- One bar of a folding scissor lattice that guides a soft 4.4 mm medical tube. The tube is pushed with up to 10 N and tends to bow sideways.
- Datum: the bar's underside at its middle. A crossing bar, 4 mm thick with a 4.5 mm hole, lies 0.2 mm below and turns about this point.
- At 39 mm to each side, 4.2 mm pins of neighbouring bars come up from below; screw heads 5.8 mm across keep the bars on.
- The tube passes over the middle, its axis 7.3 mm above the datum.
- As the lattice folds, the bar swings between 29° and 8° from square to the tube. It must guide the tube at both ends of this swing.
- Washed after each patient.
- 160 a year.

Bar, pivot pin and tube guide are printed as one piece in PA12, so the guide cannot come loose over a patient. The surface is sealed for washing by vapour smoothing, not with paint: paint would rub off in the pivots and in the guide, and the tube could carry its flakes into the patient.

The bar is 4.5 mm wide and 4 mm thick, with 8.5 mm eyes round 4.5 mm holes. A 4.2 mm pin below the middle turns in the crossing bar. Its 1.6 mm pilot hole runs up into the bar, so the steel retaining screw also reinforces the neck of the pin.

The guide is a ring 5 mm long with a 5 mm bore. It cannot stay in line with the tube while the bar swings, so it is set 18.5° from square, the middle of the range. The error is then about 10° either way. Both mouths flare to 6.2 mm, and the tilted tube still has about 0.25 mm at the tightest place.

The model, in FreeCAD:

```python
"""Lattice front link."""

import FreeCAD as App
import Part
from FreeCAD import Vector

TOP_COVER = (330, 626, 82, 63, 2, 9.8)
FACE_Z = TOP_COVER[3]
SCOPE_Z = FACE_Z + 14  # the axis of the insertion tube
ARM = 39
BAR_W = 4.5
BAR_T = 4
EYE_D = 8.5
PIN_D = 4.2
PIN_HOLE = 4.5
PIN_PILOT = 1.6
LAYER_GAP = 0.2
BACK_Z = FACE_Z + 2.5
FRONT_Z = BACK_Z + BAR_T + LAYER_GAP
PIVOT_PILOT_L = 8.6
EYELET_D, EYELET_BORE, EYELET_L, EYELET_TURN = 8.6, 5, 5, 18.5


def lattice_bar(eyes, holes):
    """A bar along x with its underside on z = 0. Its one pin, which points down, is added later."""
    bar = Part.makeBox(eyes[-1] - eyes[0], BAR_W, BAR_T, Vector(eyes[0], -BAR_W / 2, 0))
    bar = bar.multiFuse([Part.makeCylinder(EYE_D / 2, BAR_T, Vector(x, 0, 0)) for x in eyes])
    bar = bar.removeSplitter()
    for x in holes:
        bar = bar.cut(Part.makeCylinder(PIN_HOLE / 2, BAR_T, Vector(x, 0, 0)))
    return bar


def make_front_link():
    bar = lattice_bar((-ARM, 0, ARM), (-ARM, ARM))
    pin_l = BAR_T + 2 * LAYER_GAP
    pin = Part.makeCylinder(PIN_D / 2, pin_l, Vector(0, 0, -pin_l))

    eye_z = SCOPE_Z - FRONT_Z
    eyelet = Part.makeCylinder(EYELET_D / 2, EYELET_L, Vector(0, -EYELET_L / 2, eye_z), Vector(0, 1, 0))
    foot = Part.makeBox(5.4, EYELET_L, 3.5, Vector(-5.4 / 2, -EYELET_L / 2, eye_z - 4 - 3.5 / 2))
    eyelet = eyelet.fuse(foot).removeSplitter()
    eyelet.rotate(Vector(0, 0, 0), Vector(0, 0, 1), EYELET_TURN)
    link = bar.multiFuse([pin, eyelet]).removeSplitter()

    turn = App.Rotation(Vector(0, 0, 1), EYELET_TURN)
    for side in (-1, 1):
        axis = turn.multVec(Vector(0, side, 0))
        link = link.cut(Part.makeCone(EYELET_BORE / 2, EYELET_BORE / 2 + 0.6, EYELET_L / 2,
                                      Vector(0, 0, eye_z), axis))
    link = link.cut(Part.makeCylinder(PIN_PILOT / 2, PIVOT_PILOT_L, Vector(0, 0, -pin_l)))
    return link.removeSplitter()


result = make_front_link()
Part.show(result)
```
